The customer's tool screws onto our cylinder rod through this piece. Its front must be an M10x1.25 male thread, 22 mm long, and the thread's shoulder must stand 6.5 mm ahead of the rod's end face.

The rod is a tube of 15.98 mm outside diameter, tapped M13x1 to a depth of 18 mm from that face. Push and pull reach 350 N. The customer locks the tool with a jam nut, and that torque must not reach the guides inside the cylinder, so a 13 mm open spanner has to hold the piece.

Note the order of assembly: the front cap, with a 16.04 mm bush and a wiper, is slid over this piece after it is fitted to the rod. The piece stays outside the cylinder, in dust and cleaning cloths. We need 1,000 a year.

Everything must pass a 16.04 mm bush, so the largest diameter is a 15.8 mm collar, 1 mm thick, that seats on the rod's face. Ahead of it a 15.5 mm neck, 5.5 mm long, carries two flats 13 mm apart. A spanner there takes the jam nut's torque, and collar and neck together put the thread's shoulder at 6.5 mm.

I turn it from 303 stainless, which cuts freely and needs no coating where it is wiped; the flats are milled. The rear stud is M13x1, 16 mm long, so it tightens on the collar before it reaches the end of the 18 mm thread.

Both threads start with a 2 mm relief, where the threading tool runs out. The relief behind the M10 is the weakest section: 8.25 mm in diameter, 53 mm², or 350 / 53 = 6.6 N/mm². The jam nut's torque twists this same section on its way to the flats, and loads it far more: 10 N m gives 16 × 10,000 / (π × 8.25³) = 91 N/mm² in shear, and annealed 303 yields at about 110. So the customer's instructions must limit the jam nut to 10 N m, which still clamps the tool with about 5 kN.

The part in build123d (millimetres):

```python
"""Rod end."""

from build123d import *

PITCH = {2.5: 0.45, 3: 0.5, 4: 0.7, 5: 0.8, 6: 1, 8: 1, 10: 1.25, 13: 1, 16: 1, 18: 1, 23: 1, 24: 1}
LEAD_IN = 0.7
ROD_D = 16
STUD_THREAD = 13
STUD_L = 16
RELIEF_W = 2
COLLAR_D, COLLAR_L, NECK_D, NECK_L, FLATS, ROD_THREAD, ROD_THREAD_L = 15.8, 1, 15.5, 5.5, 13, 10, 22
CENTRE = [(0, 0)]


def turned(points, mode=Mode.ADD):
    """Revolves an outline of (diameter, z) about Z."""
    with BuildSketch(Plane.XZ) as half:
        Polygon(*[(d / 2, z) for d, z in points], align=None)
    revolve(half.sketch, Axis.Z, mode=mode)


def prism(sketch, z0, z1, mode=Mode.ADD, plane=Plane.XY):
    extrude(plane.offset(z0) * sketch, z1 - z0, dir=plane.z_dir, mode=mode)


def boss(d, z0, z1, spots=CENTRE, plane=Plane.XY, mode=Mode.ADD):
    with BuildSketch() as circles:
        with Locations(*spots):
            Circle(d / 2)
    prism(circles.sketch, z0, z1, mode, plane)


def threaded_end(d, length):
    """(diameter, distance from the shoulder) of a stud: relief, thread and lead-in."""
    lead = LEAD_IN * PITCH[d]
    root = d - 2 * lead
    return [(root, 0), (root, RELIEF_W), (d, RELIEF_W), (d, length - lead), (root, length), (0, length)]


shoulder = COLLAR_L + NECK_L
with BuildPart() as p:
    boss(COLLAR_D, 0, COLLAR_L)
    with BuildSketch(Plane.XY.offset(COLLAR_L)):
        Circle(NECK_D / 2)
        Rectangle(ROD_D, FLATS, mode=Mode.INTERSECT)
    extrude(amount=NECK_L)
    turned([(0, 0), *[(d, -z) for d, z in threaded_end(STUD_THREAD, STUD_L)]])
    turned([(0, shoulder), *[(d, shoulder + z) for d, z in threaded_end(ROD_THREAD, ROD_THREAD_L)]])

result = p.part
```
